Design the base of a two-bladed folding propeller. Spinning throws the blades straight; by hand they fold to either side.

From the motor's top face, on its axis:
- The shaft's head, 13 mm across and 2 high, stands in the middle. M3 threads in the motor lie at (±13.5, ±6). The complete propeller must come off by these.
- Blades pivot at (0, ±26) on M5 bolts from above. Each root is 22 mm wide and 6 thick, between 0.6 mm washers, with 0.1 mm of play.
- A steel sleeve, 8 mm outside and 12 long, stands round each bolt and ends flush with a strap over the blades. The strap is 18.5 wide and 3.4 thick, with M3 screws at (0, ±11.5).
- An O-ring of 14 x 1.5 under each root gives friction.

A 39 g blade, with its centre of mass 134 mm from the axis, pulls with 2.3 kN at 6,300 rpm. Torque peaks at 3 N m. We build 12,000 a year, for outdoor use in spray.

The pull of 2.3 kN a blade rules out a plastic base. At 12,000 a year I die cast it in A380, then drill and tap it in a jig. It is painted against the spray, with the threads, sleeve pockets and bore masked to keep their fits.

The body is 10 mm thick and follows the line between the two pivots, so the blades' pulls meet in straight tension. Each sleeve stands 1.3 mm deep in the hub and also in the strap above, which puts the bolt in double shear. The middle of the root lies 4.35 mm above the middle of the pocket's wall and 5.3 mm below that of the strap, so the hub takes 5.3 / 9.65 of the pull, or 1,260 N. The pocket's wall bears 1,260 N / (8 x 1.3 mm) = 121 MPa, without counting friction under the tight bolt; A380 yields at about 160 MPa.

Two posts rise to 17.3 mm. They carry the strap at the height that leaves the root its 0.1 mm, and they stop the folding blades.

A 13.1 mm bore centres the hub on the shaft's head. The four motor screws sit in 5 mm ears beside the strap, so a driver reaches them with the propeller complete. Grooves 1.1 mm deep squeeze the O-rings. Pockets underneath keep the casting even.

CAD program (CadQuery, mm):

```python
"""Propeller hub. Its bore centres it on the head of the shaft; its screws stand clear of the strap, so the propeller comes off whole."""

import cadquery as cq

SIDES = (1, -1)
DRAFT = 1.0
CLEAR = {2.9: 3.2, 3: 3.4, 4: 4.5}
SHAFT_HEAD_D = 13
BELL_TOP = 40
HUB_SCREWS, HUB_EAR = [(x, y) for x in (-13.5, 13.5) for y in (-6, 6)], 5
HUB_THICK, HUB_WIDTH, BLADE_PIVOT, ROOT_THICK, WASHER_THICK, ROOT_PLAY = 10, 22, 26, 6, 0.6, 0.1
STRAP_SCREWS = [(0, -11.5), (0, 11.5)]
BUSH_D = 8
BUSH_SUNK = 1.3
CORD, BLADE_RING_D, RING_GROOVE = 1.5, 14, (2.2, 1.1)  # an O-ring in the hub, squeezed by a fifth, gives the blade its friction
HUB_TOP = BELL_TOP + HUB_THICK
BLADE_Z = HUB_TOP + ROOT_PLAY + WASHER_THICK + ROOT_THICK / 2
STRAP_Z = BLADE_Z + ROOT_THICK / 2 + WASHER_THICK


def turned(profile, at):
    """Feature: a profile of (radius, station) pairs, revolved about the upright axis through a place."""
    return cq.Workplane("XZ", origin=(*at, 0)).polyline(profile).close().revolve(360, (0, 0, 0), (0, 1, 0))


drilled = True

pivots, groove = [(0, side * BLADE_PIVOT) for side in SIDES], (BLADE_RING_D + CORD) / 2

hub = (
    cq.Workplane("XY")
    .slot2D(2 * BLADE_PIVOT + HUB_WIDTH - 1.4, HUB_WIDTH - 1.4, 90)
    .extrude(HUB_THICK, taper=DRAFT)
)
ears = cq.Sketch().rect(36, 21).vertices().fillet(4.5)
hub = hub.union(cq.Workplane("XY").placeSketch(ears).extrude(HUB_EAR, taper=2))

# posts that carry the strap and stop the blades
posts = (
    cq.Workplane("XY", origin=(0, 0, HUB_THICK))
    .pushPoints(STRAP_SCREWS)
    .rect(18.4, 6.4)
    .extrude(STRAP_Z - HUB_TOP, taper=1.5)
)
hub = hub.union(posts)

hub = hub.cut(cq.Workplane("XY").circle((SHAFT_HEAD_D + 0.1) / 2).extrude(HUB_THICK, taper=-DRAFT))
hub = hub.cut(
    cq.Workplane("XY", origin=(0, 0, HUB_EAR))
    .workplane(invert=True)
    .pushPoints(HUB_SCREWS)
    .circle((CLEAR[3] + 0.2) / 2)
    .extrude(HUB_EAR, taper=DRAFT)
)

# cored under the posts
core = cq.Sketch().rect(4.4, 7).vertices().fillet(1.5)
for x, y in [(side * 5.5, end * 12.5) for side in SIDES for end in SIDES]:
    hub = hub.cut(cq.Workplane("XY", origin=(x, y, 0)).placeSketch(core).extrude(HUB_THICK - 2, taper=2))

width, depth = RING_GROOVE
for at in pivots:
    hub = hub.cut(
        cq.Workplane("XY", origin=(*at, HUB_THICK - BUSH_SUNK))
        .circle((BUSH_D + 0.05) / 2)
        .extrude(BUSH_SUNK, taper=-2)
    )
    hub = hub.cut(turned([
        (groove - width / 2, HUB_THICK),
        (groove - width / 2 + 0.1, HUB_THICK - depth),
        (groove + width / 2 - 0.1, HUB_THICK - depth),
        (groove + width / 2, HUB_THICK),
    ], at))
    hub = hub.cut(turned([(5, 0), (5.3, HUB_THICK - 4), (7.3, HUB_THICK - 4), (7.6, 0)], at))  # cored round the boss

if drilled:
    hub = hub.cut(cq.Workplane("XY").pushPoints(pivots).circle(5 / 2).extrude(HUB_THICK))
    hub = hub.cut(cq.Workplane("XY").pushPoints(STRAP_SCREWS).circle(3 / 2).extrude(STRAP_Z - BELL_TOP))

result = hub
```
